- A double-acting piston for an 80 mm bore, worked at up to 1.0 MPa and proved at 1.5 MPa.
- Datum: its upper face, against which a flat disc is clamped.
- A rod stud passes through: 19.96 mm shank, then M16 × 1.5 with a 30 mm washer and a 24 mm locking nut from below. The washer must seat 10 mm below the datum.
- A 19.5 × 2 mm O-ring seals the stud under the disc.
- It carries three bought rings: an oval-section seal for 80 × 70 mm, 3.8 mm wide; a split guide ring 80 × 76 × 5.8 mm; and a brittle ring magnet 78 × 60 × 5 mm, next to the disc, which must not be clamped.
- Side load reaches the bore through the guide ring only: about 2 kN while sliding, and up to about 7.5 kN for a moment when a pallet is stopped.
- At the end of the down stroke its lower face lands on a rubber ring, 70 mm across with a 50.6 mm hole, whose top is then 22 mm below the datum. That is the height available. 1,500 a year.

Three rings one above the other set the height: 22 mm in all. From below come the seal groove, 4.5 mm wide on a 70 mm floor, then the guide ring's groove, 6 mm wide on a 76 mm floor.

The magnet lies on a step around a 59.8 mm hub. The step is 5.2 mm high for a 5 mm magnet, so the hub takes the nut's force and the magnet stays loose.

The body is 79.4 mm across, below the guide ring's size, so metal does not touch the bore. A recess 42 mm wide and 12 mm deep takes the washer and part of the nut, and leaves the 10 mm web asked for. A small counterbore round the stud holds the O-ring.

It is turned from 6061-T6 bar, which is light and does not disturb the magnet. Grooves and stud bore are cut in one chucking, so the rings run true to the rod.

The model, in build123d:

```python
"""Piston. Origin in the lower face, z upward; the datum, its upper face, is at z = 22."""

from math import radians, tan
from build123d import *

BORE = 80
SLIP_FIT = 0.1  # off a spigot that only locates
END_PLAY = 0.1
EDGE = 0.5
SMALL_EDGE = 0.3
DRILL_POINT = 140
PISTON_D, PISTON_H = 79.4, 22
PISTON_SEAL_D, PISTON_SEAL_Z, PISTON_SEAL_W = 70, 2.5, 4.5
WEAR_D, WEAR_Z, WEAR_W = 76, 9, 6
MAGNET_BORE = 60
MAGNET_H = 5
NUT_SEAT_D = 42
NUT_SEAT_H = 12
STUD_SEAL_D, STUD_SEAL_H = 23.2, 2.7
STUD_D = 20
MAGNET_SEAT_H = MAGNET_H + 2 * END_PLAY  # the nut does not clamp the magnet
STANDING = (Align.CENTER, Align.CENTER, Align.MIN)


def half_section(*points):
    """A face through (radius, z) points, to revolve about z."""
    with BuildSketch(Plane.XZ) as section:
        with BuildLine():
            Polyline(*points, close=True)
        make_face()
    return section.sketch


def band(inner_d, outer_d, z, width):
    """The half section of a ring or groove that starts at z."""
    return half_section((inner_d / 2, z), (outer_d / 2, z), (outer_d / 2, z + width), (inner_d / 2, z + width))


def stepped_hole(*steps, lead=EDGE, point=False):
    """A hole from z = 0 down through (diameter, depth) steps, with a lead-in, and a flat floor or a drill's point."""
    points, top = [(0, 0), (steps[0][0] / 2 + lead, 0)], lead
    for d, depth in steps:
        points += [(d / 2, -top)] * bool(top) + [(d / 2, -depth)]
        top = depth
    tip = point * steps[-1][0] / 2 / tan(radians(DRILL_POINT / 2))
    with BuildPart() as hole:
        revolve(half_section(*points, (0, -top - tip)), Axis.Z)
    return hole.part


def rims(part, *circles):
    """The round edges about z with these (diameter, z)."""
    return [e for e in part.edges().filter_by(GeomType.CIRCLE) for d, z in circles
            if abs(2 * e.radius - d) < 1e-3 and (e.arc_center - Vector(0, 0, z)).length < 1e-3]


hub_d, rim_h = MAGNET_BORE - 2 * SLIP_FIT, PISTON_H - MAGNET_SEAT_H
with BuildPart() as piston:
    Cylinder(PISTON_D / 2, rim_h, align=STANDING)
    Cylinder(hub_d / 2, PISTON_H, align=STANDING)
    chamfer(rims(piston, (PISTON_D, 0), (PISTON_D, rim_h), (hub_d, PISTON_H)), EDGE)
    revolve(band(PISTON_SEAL_D, BORE, PISTON_SEAL_Z, PISTON_SEAL_W), Axis.Z, mode=Mode.SUBTRACT)
    revolve(band(WEAR_D, BORE, WEAR_Z, WEAR_W), Axis.Z, mode=Mode.SUBTRACT)
    with Locations((0, 0, PISTON_H)):
        add(stepped_hole((STUD_SEAL_D, STUD_SEAL_H), (STUD_D, PISTON_H), lead=SMALL_EDGE), mode=Mode.SUBTRACT)
    with Locations(-Plane.XY):
        add(stepped_hole((NUT_SEAT_D, NUT_SEAT_H)), mode=Mode.SUBTRACT)

result = piston.part
```
